This toothed ring drives one rubber track of a 1.3 t slope mower. 300 are needed a year.
- Track: 72 mm pitch. Its windows are 36 mm long, 24 mm wide and 24 mm deep from the running face. The steel cords lie 10 mm outside that face.
- Speed: about 8.6 km/h when the wheel motor turns at 143 rpm.
- Torque: 1,250 N m rated, 1,830 N m peak, in both directions.
- Carrier: a drum of 219 mm outside and 203 mm inside diameter is joined to one face, concentric with the ring. In assembly the ring passes over a hub of 170 mm diameter.
- Soil and grit run through the teeth all day.

At 143 rpm, 14 teeth of 72 mm give 8.6 km/h. Their pitch radius is 14 × 72 / 2π = 160 mm. The cords lie 10 mm outside the running face, so the ring's rim has a radius of 150 mm.

Grit wears the flanks, so the ring is 450 HB wear steel. It is laser-cut from 20 mm plate, which leaves 2 mm on each side in the 24 mm window. The teeth stand 20 mm high, 4 mm short of the window's depth. They taper from about 29 mm at the rim to 16 mm near the tip, with 4 mm radii, so that they find the 36 mm windows.

If one tooth took the whole peak, 1,830 / 0.16 = 11.4 kN, its root would see about 40 MPa. Wear decides here, not strength. The 190 mm bore clears the hub by 10 mm all round and leaves the full end of the drum on solid plate for its weld.

The model, in CadQuery:

```python
"""Sprocket ring."""

import cadquery as cq

SPROCKET_R = 150
TEETH = 14
WHEEL_T = 20

tooth = (
    cq.Workplane("XY")
    .polyline([(SPROCKET_R - 6, -17), (SPROCKET_R + 20, -7), (SPROCKET_R + 20, 7), (SPROCKET_R - 6, 17)])
    .close()
    .extrude(WHEEL_T)
    .edges("|Z")
    .edges(">X")
    .fillet(4)
)

result = (
    cq.Workplane("XY")
    .circle(SPROCKET_R)
    .circle(190 / 2)
    .extrude(WHEEL_T)
    .polarArray(0, 0, 360, TEETH)
    .eachpoint(lambda loc: tooth.val().moved(loc), combine=True)
)
```
